- Three of these hold a gauge's dial in front of its carrier plate: 30,000 a year.
- Carrier: 3.04 mm thick, with a 2.6 mm hole for each post. There is free space behind it.
- Dial: its rear face lies 12.5 mm in front of the carrier. It is 0.76 mm thick, weighs about 35 g and is held by an M2 x 4 screw at each post.
- The workshop takes the dial off every two years for ten years. The post must not turn or loosen when the screw is undone.
- One post stands 10.5 mm from the pointer's axis. There it passes through a slot 4.6 mm wide in the movement's plate, and a hairspring turns beside it, reaching 7.65 mm from the same axis.
- All three are alike.
- Inside a closed case, -40 to +60 °C, possibly filled with glycerine.

At 30,000 a year the post is cold headed from 304 wire, then drilled and tapped.

The body is 4 mm across and 12.5 mm long, the distance from carrier to dial. In the tightest place that leaves 0.3 mm on each side in the slot and 0.85 mm to the hairspring. It also leaves 1 mm of wall round an M2 thread.

A 2.5 mm tenon passes through the carrier and is riveted over behind it to a head 3.6 mm across and 0.6 mm high. The plate is then clamped between that head and the body's shoulder, so the post stays put when the dial screw is undone, and no nut is needed behind.

The screw reaches 4 - 0.76 = 3.24 mm into the post, about eight turns. The thread is 4.5 mm deep, so the screw clamps the dial before it runs out of thread. The drilled hole goes on to 6 mm, which gives the tap room.

CAD program (CadQuery, mm):

```python
"""Dial post."""

import cadquery as cq

CARRIER_T = 3.04
STUD_D = 4
TENON_D = 2.5
RIVET_D = 3.6
RIVET_H = 0.6
POST_L = 12.5
POST_TAP = 4.5
POST_DRILL = 6

post = (
    cq.Workplane("XY", origin=(0, 0, -CARRIER_T - RIVET_H))
    .circle(RIVET_D / 2)
    .extrude(RIVET_H)
    .faces(">Z")
    .workplane()
    .circle(TENON_D / 2)
    .extrude(CARRIER_T)
    .faces(">Z")
    .workplane()
    .circle(STUD_D / 2)
    .extrude(POST_L)
)

# M2
post = post.faces(">Z").workplane().hole(2, POST_TAP)
post = post.faces(">Z").workplane().hole(1.6, POST_DRILL)

result = post
```
